- Purpose: join a servo motor to the bearing housing above it, on one axis, inside a linear actuator.
- Datum: the motor's flange face, on the axis.
- Motor, from below: pilot 70 mm, 3 mm high; flange 80 mm square, its corners rounded to 102 mm across, and 8 mm thick, with four 5.5 mm holes on a 90 mm circle, on the diagonals.
- Housing, from above: spigot 70 mm, 8 mm long; seating face 80 mm across.
- Four M8 tie rods pass at 41 mm to each side of both centre lines. Spacer tubes 12 mm across bear from below round each.
- Room: a square cover, 98 mm inside.
- Loads: 5 kN clamp per rod, plus a leg force of 4 kN shared by the four corners.
- Dry, indoors. Yearly need: 120.

Motor and housing must share an axis, so both pilots enter one 70 mm bore that runs right through. They take up 3 + 8 = 11 mm, and the plate is 15 mm thick, so they never touch.

The spacers push up at the corners while the housing pushes down on a ring 80 mm across. Each corner is therefore a short cantilever: (5 + 1) kN × 18 mm = 108 N·m. Over a section about 58 mm wide and 15 thick that is 50 MPa. The weakest section runs through the axis, parallel to a side, where the bore leaves only 2 × 13.75 mm. There two corners push up with 12 kN at 41 mm, and half the ring pushes down at 25.5 mm: 12 kN × 15.5 mm = 186 N·m, or 180 MPa. 6061-T6 yields at about 240 MPa, so the plate holds, by a factor of 1.3.

The thickness also gives the M5 motor screws 12 mm of thread. The plate is 97.5 mm square with 5 mm corners, which leaves 0.5 mm in the cover. Tie-rod holes are 8.5 mm, because the bore does the centring. It is milled from both sides, with the pilot bored, then anodised.

CAD program (OpenSCAD, mm):

```openscad
// Motor plate.

$fn = 96;

BLOCK = 97.5;
BLOCK_R = 5;
TIE = 41;
TIE_HOLE = 8.5;
MOTOR_PILOT = 70;
MOTOR_PCD = 90;
PLATE_T = 15;
MOTOR_SCREW_HOLE = 5;
BORE_CHAMFER = 0.5;
eps = 0.01;

module slab(width, length, height, radius) {
    linear_extrude(height)
        offset(r = radius)
            square([width - 2 * radius, length - 2 * radius], center = true);
}

module hole(diameter, depth) {
    translate([0, 0, -eps])
        cylinder(d = diameter, h = depth + 2 * eps);
}

// The square blank with its tie-rod holes.
module column_block(thickness) {
    difference() {
        slab(BLOCK, BLOCK, thickness, BLOCK_R);
        for (x = [-TIE, TIE], y = [-TIE, TIE])
            translate([x, y, 0])
                hole(TIE_HOLE, thickness);
    }
}

module chamfered_bore(diameter, depth, chamfer) {
    r = diameter / 2;
    rotate_extrude($fn = 192)
        polygon([
            [0, -eps],
            [r + chamfer + eps, -eps],
            [r, chamfer],
            [r, depth - chamfer],
            [r + chamfer + eps, depth + eps],
            [0, depth + eps]
        ]);
}

difference() {
    column_block(PLATE_T);
    chamfered_bore(MOTOR_PILOT, PLATE_T, BORE_CHAMFER);
    for (a = [45, 135, 225, 315])
        rotate([0, 0, a])
            translate([MOTOR_PCD / 2, 0, 0])
                hole(MOTOR_SCREW_HOLE, PLATE_T);
}
```
